In a turbine-driven sprinkler, surplus water has to get past the turbine's jets. This valve opens for it. Heights are from the top of the stator plate, which is 3 mm thick and has a 19 mm port on its axis. Spokes hold a central guide that reaches 11 mm down, its bore 4.2 mm at the top and 4.0 mm at the bottom. A coil spring of 8.6 mm outside diameter bears on the plate's underside and pulls the valve shut through a retainer below it, with 7 N closed and 9 N at the full lift of 4.5 mm. The retainer is 6 mm high with a 3.1 mm bore, and its top meets the guide's end at full lift. Jet housings stand 10.8 mm from the axis, and the turbine's spokes pass 8 mm up. The water is filtered to 1.3 mm. 200,000 a year.

The valve is a flat disc on a stem, moulded in acetal, which slides wet without grease. The disc is 21 mm across: it overlaps the port by 1 mm all round and clears the jet housings by 0.3 mm. At 2 mm thick it rises to 6.5 mm, under the turbine's spokes. With 7 N on the 19 mm port it opens at 7 / 284 = 0.025 N/mm², or 0.25 bar.

The stem is 4 mm at the disc and narrows by half a degree a side, like the guide, so the gap stays at 0.1 mm a side when closed. It ends 15.5 mm down in a shoulder for the retainer. That is the guide's 11 mm plus the 4.5 mm of lift, so the retainer itself is the stop.

A 3 mm stud runs on through the retainer. It is moulded straight and then heat staked to a 6 mm head, which holds the spring's 9 N without a clip.

The model, in FreeCAD:

```python
"""Bypass poppet."""

import FreeCAD as App
import Part
from FreeCAD import Vector

DRAFT = 0.009  # half a degree, as a slope
PORT_R, GUIDE_L, POPPET_LIFT, STEM_D, STUD_D = 9.5, 11, 4.5, 4, 3
RETAINER_H = 6
STEM_L = GUIDE_L + POPPET_LIFT + RETAINER_H


def spindle(diameter, length):
    """A drafted pin that hangs from z = 0, or stands on it if its length is negative."""
    height = abs(length)
    return Part.makeCone(diameter / 2, diameter / 2 - height * DRAFT, height, Vector(0, 0, 0), Vector(0, 0, -length))


def stake_head(diameter):
    """The head that hangs from z = 0 once a stud has been heat staked."""
    return Part.makeCone(diameter, 0.55 * diameter, 0.6 * diameter, Vector(0, 0, 0), Vector(0, 0, -1))


def stud():
    """It hangs from z = 0, passes through a retainer and is staked under it."""
    return spindle(STUD_D, RETAINER_H).fuse(stake_head(STUD_D).translated(Vector(0, 0, -RETAINER_H)))


result = (
    Part.makeCylinder(PORT_R + 1, 2)
    .fuse(spindle(STEM_D, STEM_L - RETAINER_H))
    .fuse(stud().translated(Vector(0, 0, RETAINER_H - STEM_L)))
)
Part.show(result)
```
